One part makes the nose of a camera quadcopter, 1,000 a year: it holds the pilot's camera, carries an action camera and takes the crashes.

Datum: the floor's top face, midway between two 5 mm posts at x ±14, 28 high under a 2 mm plate whose front edge is at f 3.5. f is forward, h up; ground is at h -6.

- Floor: 2.5 thick, 28.2 wide, nose at f 39.3; M3 screws from below at x ±10.4, f 34.
- Pilot's camera: 20 x 20, lens 19.6, pivot f 24, h 14; M2 side screws 3.1 above and below; tilts 0 to 40° up. Soft liners, 2.9 thick when fitted and 11.2 to 12 wide, slide up beside it.
- Action camera: two 3 mm fingers, M5 bolt at f 18.5, h 39, swing radius 7.5, 20 N down.
- Antenna, +x side: M2 screw f 8.2, h 13.5; 2.2 peg f 11.2, h 10.5; lead f 9.5, h 20.1, threaded in with its U.FL plug on.

So many interfaces in one crash-loaded piece call for a moulding, and 1,000 a year supports the tool. Glass-filled nylon is stiff and tough.

The shape follows the mould. The camera's room opens below and behind, so the core draws downward, with 0.6° of draft. Slides form the face with its 21.8 window, and both sides.

The side walls are 3.2 at the roof and 2.9 at the floor, and 2.1 where channels take the liners, with 1.5 left under the screw heads. Curved slots for the side screws end at 0 and 40°, so they are the tilt stops. Bores of 5.2 slip over the posts. A bumper wraps the floor's nose, which also screws into two inserts.

On the roof stand three fingers 2.9 thick with 3.3 gaps, cleared to a radius of 8.2. The bolt's bearing pressure is only 20 / (3 x 2.9 x 5) = 0.5 MPa. The +x boss has a 6.4 seat for a brass M5 insert. The gaps cut through the roof behind the bolt, so the roof needs a load test.

The antenna's lead hole is 4, because the U.FL plug that must pass it is about 3 across. A hole of 2.6 would clear the lead but be 0.4 too small for the plug.

CAD program (FreeCAD, mm):

```python
"""Camera cage. The origin lies on the ground and the nose points to -y: f = -31.5 - y, h = z - 6."""

import math
import FreeCAD as App
import Part
from FreeCAD import Vector

CAMERA_PIVOT = (-55.5, 20)  # y, z
CAMERA_TILT_MOST = 40
MOUNT_PIVOT = (-50, 45)  # y, z of the action camera's bolt
SKID_H = 6
ARM_T = 6
PLATE_T = 2  # the plate that lies on the arms
BAY_H = 20
ARM_Z = SKID_H
REAR_FLOOR_Z = ARM_Z + ARM_T
BAY_Z = REAR_FLOOR_Z + PLATE_T
TOP_Z = BAY_Z + BAY_H
M2_LOOSE = 2.4
M5_LOOSE = 5.3
STANDOFF_X, STANDOFF_D = 14, 5
CAGE_STANDOFF_Y = -31.5
NOSE_SCREW, NOSE_BOSS_R = (10.4, -65.5), 3.5
FRONT_FLOOR = [(0, -71.3, 40), (14.1, -69.1, 4), (14.1, -49, 10), (16.4, -44, 10), (17.5, -29.5, 9), (30.5, -26.5, 4.5),
               (30.5, -18, 4), (16, 4, 15), (31, 22, 4), (26, 29, 4), (14, 21, 10)]
CAGE_HALF, CAGE_CORNER_R = 15, 3
CAGE_FRONT = [(-69, ARM_Z), (-60, 37.6)]  # the face leans back
CAGE_SHOULDER_Z, CAGE_BACK_Y = 33.6, -37
CAGE_WALL, CAGE_CEILING_Z = 3.2, 35
CAGE_DRAFT = 0.6
POST_R, POST_BORE = 3.5, STANDOFF_D + 0.2  # at the foot
CHEEK_X, CHEEK_Y = 6.5, -62.3  # cheeks that take the nose inserts
CHIN_BACK_Y = -67.2
WINDOW_W, WINDOW_R, WINDOW_SILL, WINDOW_BEVEL = 21.8, 7.6, 11.3, 0.6
BROW_Y, BROW_Z, BROW_T, BROW_DROOP, BROW_SWEEP = -64, 37.2, 2.2, 3.6, 2.4
CHIN_Y, CHIN_Z, CHIN_T, CHIN_RISE, CHIN_SWEEP = -71.2, 8.9, 3, 1.5, 3.2
BUMPER = [(0, -73.6, 45), (17, -70.6, 7), (17.5, -62.5, 15), (15, -49, 0)]
BUMPER_Z = 2.4
BUMPER_TOP_Z = 7.8
FLOOR_PLAY = 0.3
FINGER_T, FINGER_GAP, FINGER_R, FINGER_ROOM = 2.9, 3.3, 5.5, 8.2  # three-finger action camera mount, M5
BOSS_X, BOSS_R = 11.3, 5.1
SCREW_RECESS = 0.6
CHANNEL_R, CHANNEL_FLARE = 5.7, 0.3  # channels that key the camera's soft inserts
INSERT_T = 3
INSERT_SQUEEZE = 0.1
PIVOT_INSERT_HOLE, PIVOT_INSERT_L, MELT_ROOM = 6.4, 5, 1  # M5 heat-set insert with a knurl of 7
CAMERA_W = 20
CAMERA_SCREW_R = 3.1
DIPOLE_AT, DIPOLE_LEAN = (19.7, -41, 26.1), 45  # it lies behind an action camera that is tilted right back
DIPOLE_SCREW, DIPOLE_PEG, DIPOLE_LEAD = (5.6, -3.8), (5.6, -8), (0, 0)  # across and along the dipole
DIPOLE = App.Placement(Vector(*DIPOLE_AT), App.Rotation(Vector(1, 0, 0), -DIPOLE_LEAN))
CHANNEL_X = CAMERA_W / 2 + INSERT_T - INSERT_SQUEEZE
CAGE_LEAN = math.tan(math.radians(CAGE_DRAFT))
X, Z = Vector(1, 0, 0), Vector(0, 0, 1)
SIDE = App.Placement(Vector(0, 0, 0), App.Rotation(Vector(1, 1, 1), 120))  # takes (x, y) to (y, z)


def pair(x, y):
    return [(x, y), (-x, y)]


CAGE_STANDOFFS = pair(STANDOFF_X, CAGE_STANDOFF_Y)


def polar(centre, radius, angle):
    a = math.radians(angle)
    return Vector(centre[0] + radius * math.cos(a), centre[1] + radius * math.sin(a), 0)


def line(a, b):
    return Part.LineSegment(a, b).toShape()


def arc(a, b, c):
    return Part.Arc(a, b, c).toShape()


def outline(corners):
    """A face inside corners (x, y, radius)."""
    points = [Vector(x, y, 0) for x, y, _ in corners]
    bends = []
    for i, (_, _, r) in enumerate(corners):
        at = points[i]
        if not r:
            bends.append((at, None, at))
            continue
        before = (points[i - 1] - at).normalize()
        after = (points[(i + 1) % len(points)] - at).normalize()
        half = before.getAngle(after) / 2
        reach = r / math.tan(half)
        middle = at + (before + after).normalize() * (r / math.sin(half) - r)
        bends.append((at + before * reach, middle, at + after * reach))
    edges = []
    for i, (start, middle, end) in enumerate(bends):
        edges.append(line(bends[i - 1][2], start))
        if middle is not None:
            edges.append(arc(start, middle, end))
    return Part.Face(Part.Wire(edges))


def polygon(*points):
    return outline([(x, y, 0) for x, y in points])


def rounded(width, height, r, x=0, y=0):
    """A rectangle with round corners about (x, y)."""
    w, h = width / 2, height / 2
    return outline([(x - w, y - h, r), (x + w, y - h, r), (x + w, y + h, r), (x - w, y + h, r)])


def tapered(width, depth, r, at, height, taper):
    """A rounded block that narrows upward."""
    inset = height * math.tan(math.radians(taper))
    wires = [rounded(width - 2 * d, depth - 2 * d, r - d).OuterWire.translated(at + Vector(0, 0, z))
             for d, z in ((0, 0), (inset, height))]
    return Part.makeLoft(wires, True, True)


def both_halves(half):
    """The corners of a right half, and their mirror image."""
    return half + [(-x, y, r) for x, y, r in reversed(half) if x]


def across(y):
    """The front view's plane at y: sketches on it are (x, z), and it faces the nose."""
    return App.Placement(Vector(0, y, 0), App.Rotation(X, 90))


def extrude_front(face, y, amount):
    """A front view, extruded from y toward the nose."""
    return face.transformed(across(y).toMatrix()).extrude(Vector(0, -amount, 0))


def extrude_side(face, half):
    """A side view, extruded to both sides."""
    return face.transformed(SIDE.toMatrix()).translated(Vector(-half, 0, 0)).extrude(Vector(2 * half, 0, 0))


def cage_front_y(z):
    (y0, z0), (y1, z1) = CAGE_FRONT
    return y0 + (y1 - y0) * (z - z0) / (z1 - z0)


def drafted(width, z, opens):
    """A gap through the cage that is so wide at z, and opens upward (1) or downward (-1)."""
    top = 2 * MOUNT_PIVOT[1]
    low, high = (width / 2 + opens * (end - z) * CAGE_LEAN for end in (0, top))
    return extrude_front(polygon((-low, 0), (low, 0), (high, top), (-high, top)), 0, top)


def insert_channel():
    """Side view of the channel up which a camera insert slides, about the camera's pivot."""
    mouth, low = CHANNEL_R + CHANNEL_FLARE, BUMPER_Z - CAMERA_PIVOT[1]
    return outline(both_halves([(mouth, low, 0), (CHANNEL_R - 0.1, CHANNEL_R, CHANNEL_R - 0.3)]))


def cage_room():
    """The camera's room, open below and to the rear."""
    knee_z = CAGE_FRONT[0][1] + (CHEEK_Y - 2.4 - CAGE_FRONT[0][0]) / (cage_front_y(1) - cage_front_y(0))
    room = extrude_side(polygon((CHEEK_Y - 0.4, BUMPER_Z), (-20, BUMPER_Z), (-20, CAGE_CEILING_Z),
                                (cage_front_y(CAGE_CEILING_Z) + 2.4, CAGE_CEILING_Z), (CHEEK_Y, knee_z)), CAGE_HALF)
    room = room.common(drafted(2 * (CAGE_HALF - CAGE_WALL), CAGE_CEILING_Z, -1))
    for x, y in pair(*NOSE_SCREW):  # ribs behind the nose inserts
        room = room.cut(Part.makeCone(NOSE_BOSS_R, NOSE_BOSS_R + 22 * CAGE_LEAN, 22, Vector(x, y, ARM_Z)))
    # room for the lens behind the chin
    room = room.fuse(tapered(2 * CHEEK_X, 10.4, 2, Vector(0, CHIN_BACK_Y + 5, BUMPER_Z), 14, 1))
    channel = insert_channel().translated(Vector(CAMERA_PIVOT[0], CAMERA_PIVOT[1], 0))
    room = room.fuse(extrude_side(channel, CAGE_HALF)).removeSplitter()
    return room.common(drafted(2 * CHANNEL_X, CAMERA_PIVOT[1], -1))


def cage_window():
    """The lens opening; its head rises toward the nose to free the view."""
    wires = []
    for y, spread, top in ((-74, 0.15, 41.5), (-57, -0.15, 34.4)):
        sill = WINDOW_SILL - 2 * spread
        face = rounded(WINDOW_W + 2 * spread, top - sill, WINDOW_R, 0, (top + sill) / 2)
        wires.append(face.OuterWire.transformed(across(y).toMatrix()))
    return Part.makeLoft(wires, True, True)


def cage_lip(y, z, thick, bow, sweep):
    """Brow or chin: a bowed band that stands out from the face and sweeps back at its ends."""
    half, back = CAGE_HALF - 0.3, y + 6.5
    wires = []
    for at, grow in ((y - 0.5, 0), (back, 0.5)):
        low = [Vector(x, at, z + rise - grow) for x, rise in ((-CAGE_HALF, bow), (0, 0), (CAGE_HALF, bow))]
        high = [p + Vector(0, 0, thick + 2 * grow) for p in low]
        wires.append(Part.Wire([arc(*low), line(low[2], high[2]), arc(high[2], high[1], high[0]), line(high[0], low[0])]))
    lip = Part.makeLoft(wires, True, True)
    plan = outline(both_halves([(0, y - 0.5, 30), (half - 0.4, y + sweep - 0.5, 2.5), (half, back + 1, 0)]))
    lip = lip.common(plan.extrude(Vector(0, 0, MOUNT_PIVOT[1])))
    front = [e for e in lip.Edges if e.CenterOfMass.y < back - 0.1
             and abs(e.tangentAt((e.FirstParameter + e.LastParameter) / 2).z) < 0.7]
    return lip.makeFillet(0.6, front)


def cage_crest(radius, foot_y):
    """Side view of the action camera's fingers, which rise out of the brow."""
    foot_z = CAGE_FRONT[1][1] - 1.2
    crown = [polar(MOUNT_PIVOT, radius, angle) for angle in (150, 92.5, 35)]
    foot = Vector(foot_y, foot_z, 0)
    knee = Vector(foot_y + 3.2, foot_z + 3.6, 0)
    back = Vector(CAGE_BACK_Y - 1.5, foot_z, 0)
    spline = Part.BSplineCurve()
    spline.interpolate(Points=[knee, crown[0]], InitialTangent=(knee - foot).normalize(),
                       FinalTangent=polar((0, 0), 1, 60))
    return Part.Face(Part.Wire([line(foot, knee), spline.toShape(), arc(*crown), line(crown[2], back), line(back, foot)]))


def finger_gap():
    """Room for one of the action camera's fingers, open to the rear."""
    y, z = MOUNT_PIVOT
    gap = extrude_side(rounded(20 + 2 * FINGER_ROOM, 20, FINGER_ROOM, y + 10, z + 10 - FINGER_ROOM), FINGER_GAP)
    rear = polygon((y + 1, z), (y + 1.2, CAGE_CEILING_Z - 1), (y + 20, CAGE_CEILING_Z - 1), (y + 20, z))
    gap = gap.fuse(extrude_side(rear, FINGER_GAP)).removeSplitter()
    return gap.common(drafted(FINGER_GAP, z - 2, 1))


def floor_pocket():
    """Room for the front floor's nose inside the bumper."""
    (_, nose_y, nose_r), (x, y, r) = FRONT_FLOOR[:2]
    wires = []
    for z, play in ((ARM_Z, FLOOR_PLAY), (BUMPER_Z, FLOOR_PLAY + 0.1)):
        face = outline(both_halves([(0, nose_y - play, nose_r), (x + play, y - play, r), (x + play, BUMPER[-1][1] + 1, 0)]))
        wires.append(face.OuterWire.translated(Vector(0, 0, z)))
    return Part.makeLoft(wires, True, True)


def tilt_slot(start, end):
    """Side view of a curved slot that runs clockwise about the camera's pivot."""
    r, w = CAMERA_SCREW_R, M2_LOOSE / 2
    middle = (start + end) / 2
    outer = [polar(CAMERA_PIVOT, r + w, angle) for angle in (start, middle, end)]
    inner = [polar(CAMERA_PIVOT, r - w, angle) for angle in (end, middle, start)]
    end_tip = polar(polar(CAMERA_PIVOT, r, end), w, end - 90)
    start_tip = polar(polar(CAMERA_PIVOT, r, start), w, start + 90)
    return Part.Face(Part.Wire([arc(*outer), arc(outer[2], end_tip, inner[0]),
                                arc(*inner), arc(inner[2], start_tip, outer[0])]))


def dipole_holes():
    """Screw, peg and lead of the receiver antenna's holder, on the cage's side."""
    return [DIPOLE.multVec(Vector(0, *at)) for at in (DIPOLE_SCREW, DIPOLE_PEG, DIPOLE_LEAD)]


(foot_y, foot_z), (head_y, head_z) = CAGE_FRONT
outer_finger = FINGER_T / 2 + FINGER_GAP + FINGER_T
post_h = TOP_Z - foot_z

# hood
cage = extrude_side(polygon((foot_y, foot_z), (CAGE_STANDOFF_Y, foot_z), (CAGE_STANDOFF_Y, TOP_Z), (CAGE_BACK_Y + 1, TOP_Z),
                            (CAGE_BACK_Y - 0.5, head_z), (head_y, head_z)), CAGE_HALF)
cage = cage.makeFillet(CAGE_CORNER_R, sorted(cage.Edges, key=lambda e: e.CenterOfMass.y)[1:3])
shoulders = [(CAGE_HALF + 1, 0, 0), (CAGE_HALF + 1, CAGE_SHOULDER_Z - 0.8, 0), (BOSS_X + 0.8, head_z - 0.6, 3), (0, head_z + 1, 0)]
cage = cage.common(extrude_front(outline(both_halves(shoulders)), -20, 60))
cage = cage.cut(cage_window())
face = min([f for f in cage.Faces if len(f.Wires) > 1], key=lambda f: f.CenterOfMass.y)
rim = [e for w in face.Wires if not w.isSame(face.OuterWire) for e in w.Edges]
cage = cage.makeChamfer(WINDOW_BEVEL, rim)

# bumper round the floor's nose
bumper = outline(both_halves(BUMPER)).translated(Vector(0, 0, BUMPER_Z)).extrude(Vector(0, 0, BUMPER_TOP_Z - BUMPER_Z))
rims = [e for e in bumper.Edges if e.BoundBox.ZLength < 0.1 and e.CenterOfMass.y < BUMPER[-1][1] - 0.1]
bumper = bumper.makeFillet(1.6, rims)
cage = cage.fuse(bumper)
cage = cage.fuse(cage_lip(BROW_Y, BROW_Z, BROW_T, -BROW_DROOP, BROW_SWEEP))
cage = cage.fuse(cage_lip(CHIN_Y, CHIN_Z, CHIN_T, CHIN_RISE, CHIN_SWEEP))

# the wall under the chin, which takes the nose inserts
x, y = NOSE_SCREW
r = NOSE_BOSS_R - 0.1
right = [Vector(x, y - r, foot_z), Vector(x + r, y, foot_z), Vector(x, y + r, foot_z)]
left = [Vector(-x, y + r, foot_z), Vector(-x - r, y, foot_z), Vector(-x, y - r, foot_z)]
wall = Part.Face(Part.Wire([arc(*right), line(right[2], left[0]), arc(*left), line(left[2], right[0])]))
cage = cage.fuse(wall.extrude(Vector(0, 0, 5))).removeSplitter()

# action camera mount
mount = extrude_side(cage_crest(FINGER_R, BROW_Y + 2), BOSS_X)
flare = [(BOSS_X + 1, head_z - 2, 0), (outer_finger + 0.1, head_z + 3.6, 7), (outer_finger - 0.1, MOUNT_PIVOT[1] + 10, 0)]
mount = mount.common(extrude_front(outline(both_halves(flare)), -20, 60))
cage = cage.fuse(mount)
cage = cage.fuse(extrude_side(cage_crest(BOSS_R, BROW_Y + 3.6), BOSS_X)).removeSplitter()
cage = cage.cut(cage_room())
cage = cage.cut(cage_window())
for x, y in pair((FINGER_T + FINGER_GAP) / 2, 0):
    cage = cage.cut(finger_gap().translated(Vector(x, y, 0)))
for x, y in pair(outer_finger + 0.3, MOUNT_PIVOT[0]):  # cores under the bosses
    cage = cage.cut(tapered(2.6, 13, 1, Vector(x, y, CAGE_CEILING_Z), 4.8, 2))

# posts round the standoffs
for x, y in CAGE_STANDOFFS:
    at = Vector(x, y, foot_z)
    post = Part.makeCone(POST_R, POST_R + post_h * CAGE_LEAN, post_h, at)
    cage = cage.fuse(post.rotated(at, Z, -90))  # the cone's seam lies inside the wall
for x, y in CAGE_STANDOFFS:
    cage = cage.cut(Part.makeCone(POST_BORE / 2, POST_BORE / 2 + post_h * CAGE_LEAN, post_h, Vector(x, y, foot_z)))
cage = cage.cut(floor_pocket())

# holes for the heat-set inserts
for x, y in pair(*NOSE_SCREW):
    cage = cage.cut(Part.makeCylinder(2, 4.6, Vector(x, y, foot_z)))
cage = cage.cut(Part.makeCylinder(M5_LOOSE / 2, 2 * CAGE_HALF, Vector(-CAGE_HALF, *MOUNT_PIVOT), X))
insert_l = PIVOT_INSERT_L + MELT_ROOM
cage = cage.cut(Part.makeCylinder(PIVOT_INSERT_HOLE / 2, insert_l, Vector(BOSS_X - insert_l, *MOUNT_PIVOT), X))
for side in (1, -1):
    at = Vector(side * CAGE_HALF - SCREW_RECESS, *CAMERA_PIVOT)
    cage = cage.cut(Part.makeCylinder(CAMERA_SCREW_R + 2.2, 2 * SCREW_RECESS, at, X))

# curved slots whose ends stop the camera's tilt
play = math.degrees((M2_LOOSE - 2.1) / 2 / CAMERA_SCREW_R)  # the wide slot's round ends add this much
for start in (90, 270):
    cage = cage.cut(extrude_side(tilt_slot(start - play, start + play - CAMERA_TILT_MOST), CAGE_HALF))
for at, d in zip(dipole_holes(), (3, M2_LOOSE, 4)):  # the lead's U.FL plug, about 3 across, passes the last
    cage = cage.cut(Part.makeCylinder(d / 2, CAGE_HALF, Vector(0, at.y, at.z), X))

result = cage.removeSplitter()
Part.show(result)
```
